We need the body tube of an air cylinder, 151 mm long, in which a greased piston runs in a 40 H9 bore. A cap closes each end with a 39.95 spigot, 5 long, and a 39.5 x 1.5 O-ring round the spigot's root. Four M6 screws per end, on a 38 mm square, reach 21.5 into the barrel and are tightened to 5 N·m.

Magnetic switches for 6 mm T-slots must slide in from the ends. The caps leave them free between 4.8 and 12 mm either side of the mid-plane, from 21.5 mm off the axis outwards. They sense a 37 mm magnet ring in the piston. The top needs a smooth place for a 46 x 18 label. Trapped air reaches about 14 bar, temperatures run from -20 to +80 °C, and the body may be 58 mm square at most. We build 20,000 a year.

Slots, screw channels and tube all run the full length, so one extrusion in 6063-T6 gives them together, and aluminium lets the switches see the magnet. It is sawn, machined at the ends, honed and anodised.

The tube is 45 outside, so the wall is 2.5. Each mouth has a 42.3 recess that squeezes the O-ring to 1.175, or 22%. There the wall is 1.35 and the stress 1.4 × 21.15 / 1.35 = 22 MPa. The recess runs true to the bore within 0.1, because the bore centres the spigot. 30 degree lead-ins protect the seals.

The corner lobes are rounded about the screw axes at 7.5. The first 8 mm of each hole are opened to 6.4, which leads the screw in and leaves it length to stretch, with 13.5 still engaged. The T-slots are 6.4 wide behind a 5.2 mouth, and their floors come within about 4 of the magnet.

The model, in CadQuery:

```python
"""Barrel, stood on one end: z runs along the axis from that end, and the top, where the label goes, faces +Y."""

from math import radians, tan
import cadquery as cq

BORE, STROKE = 40, 100
BODY_L = 105 + STROKE  # between the mounting faces
SCREW_SQUARE = 38
HEIGHT, CORNER_R = 53, 7.5
TOP = HEIGHT / 2
CAP_L = 27
SCREW_HOLE_D = 6.4
BARREL_L = BODY_L - 2 * CAP_L
TUBE_D, TROUGH_W, FLANK_ANGLE, RIDGE_R = 45, 36, 55, 1.5
SLOT_Y, SLOT_W, SLOT_DEPTH, SLOT_MOUTH, SLOT_LIP = 8, 6.4, 4.5, 5.2, 1.2  # T-slots for 6 mm switches
RIB_T, RIB_R = 1.8, 0.4
BARREL_TAP_L, BARREL_LEAD_L, BARREL_LEAD_ANGLE = 24, 1.2, 30
RING_SEAT_D, RING_SEAT_L, RING_LEAD_L = 42.3, 2.1, 0.5  # squeezes an O-ring 39.5 x 1.5 onto the root of the cap's spigot
BARREL_CLEAR_L = 8  # the threads start this deep: the screws are led in, and have length to stretch
SCREW_D = 6
SCREW_PITCH = 1
SCREW_CORE_D = SCREW_D - SCREW_PITCH
DRILL_POINT = 118


def through_bore(*mouth):
    """A bore through the barrel, alike at both ends, from the (diameter, z) points of one end."""
    points = [(0, 0), *mouth, *[(d, BARREL_L - z) for d, z in reversed(mouth)], (0, BARREL_L)]
    return (
        cq.Workplane("XZ")
        .polyline([(d / 2, z) for d, z in points])
        .close()
        .revolve(360, (0, 0, 0), (0, 1, 0))
    )


def make_barrel_body():
    """The extrusion's outside: a tube with four corner lobes and two sensor slots a side."""
    body = cq.Workplane("XY").rect(HEIGHT, HEIGHT).extrude(BARREL_L).edges("|Z").fillet(CORNER_R)

    trough_depth = 10
    floor = TROUGH_W / 2 - trough_depth / tan(radians(FLANK_ANGLE))
    trough = (
        cq.Workplane("XY")
        .polyline([
            (TOP, -TROUGH_W / 2),
            (TOP, TROUGH_W / 2),
            (TOP - trough_depth, floor),
            (TOP - trough_depth, -floor),
        ])
        .close()
        .extrude(BARREL_L)
    )
    for angle in (0, 90, 180, 270):
        body = body.cut(trough.rotate((0, 0, 0), (0, 0, 1), angle))

    tube = cq.Workplane("XY").circle(TUBE_D / 2).extrude(BARREL_L)
    slot_block = cq.Workplane("XY").rect(HEIGHT, 2 * (SLOT_Y + RIB_T) + SLOT_W).extrude(BARREL_L)
    middle = (
        cq.Workplane("XY")
        .rarray(HEIGHT, 1, 2, 1)
        .rect(HEIGHT - TUBE_D, 2 * (SLOT_Y - RIB_T) - SLOT_W)
        .extrude(BARREL_L)
    )
    slot_mouths = (
        cq.Workplane("XY")
        .rarray(HEIGHT, 2 * SLOT_Y, 2, 2)
        .rect(2 * SLOT_DEPTH, SLOT_MOUTH)
        .extrude(BARREL_L)
    )
    slots = (
        cq.Workplane("XY")
        .rarray(HEIGHT - SLOT_DEPTH - SLOT_LIP, 2 * SLOT_Y, 2, 2)
        .rect(SLOT_DEPTH - SLOT_LIP, SLOT_W)
        .extrude(BARREL_L)
    )
    body = body.union(tube).union(slot_block).cut(middle).cut(slot_mouths).cut(slots)

    ribs = SLOT_Y + SLOT_W / 2 + RIB_T + 0.1

    def is_ridge(edge):
        x, y = abs(edge.Center().x), abs(edge.Center().y)
        return y > ribs and min(x, y) < TROUGH_W / 2 + 0.1

    def is_rib(edge):
        x, y = abs(edge.Center().x), abs(edge.Center().y)
        return 1 < y < ribs and abs(x - TOP + SLOT_LIP) > 0.1

    body = body.edges("|Z").filter(is_ridge).fillet(RIDGE_R)
    return body.edges("|Z").filter(is_rib).fillet(RIB_R)


flare = 2 * tan(radians(BARREL_LEAD_ANGLE))
bore = through_bore(
    (RING_SEAT_D + flare * RING_LEAD_L, 0),
    (RING_SEAT_D, RING_LEAD_L),
    (RING_SEAT_D, RING_SEAT_L),
    (BORE + flare * BARREL_LEAD_L, RING_SEAT_L),
    (BORE, RING_SEAT_L + BARREL_LEAD_L),
)

screw_lead_l = (SCREW_HOLE_D - SCREW_D) / 2 / tan(radians(DRILL_POINT / 2))
screw_hole = through_bore(
    (SCREW_HOLE_D, 0),
    (SCREW_HOLE_D, BARREL_CLEAR_L),
    (SCREW_D, BARREL_CLEAR_L + screw_lead_l),
    (SCREW_D, BARREL_TAP_L),
    (SCREW_CORE_D, BARREL_TAP_L),
)
screw_holes = (
    cq.Workplane("XY")
    .rarray(SCREW_SQUARE, SCREW_SQUARE, 2, 2)
    .eachpoint(lambda loc: screw_hole.val().moved(loc))
)

result = make_barrel_body().cut(bore).cut(screw_holes)
```
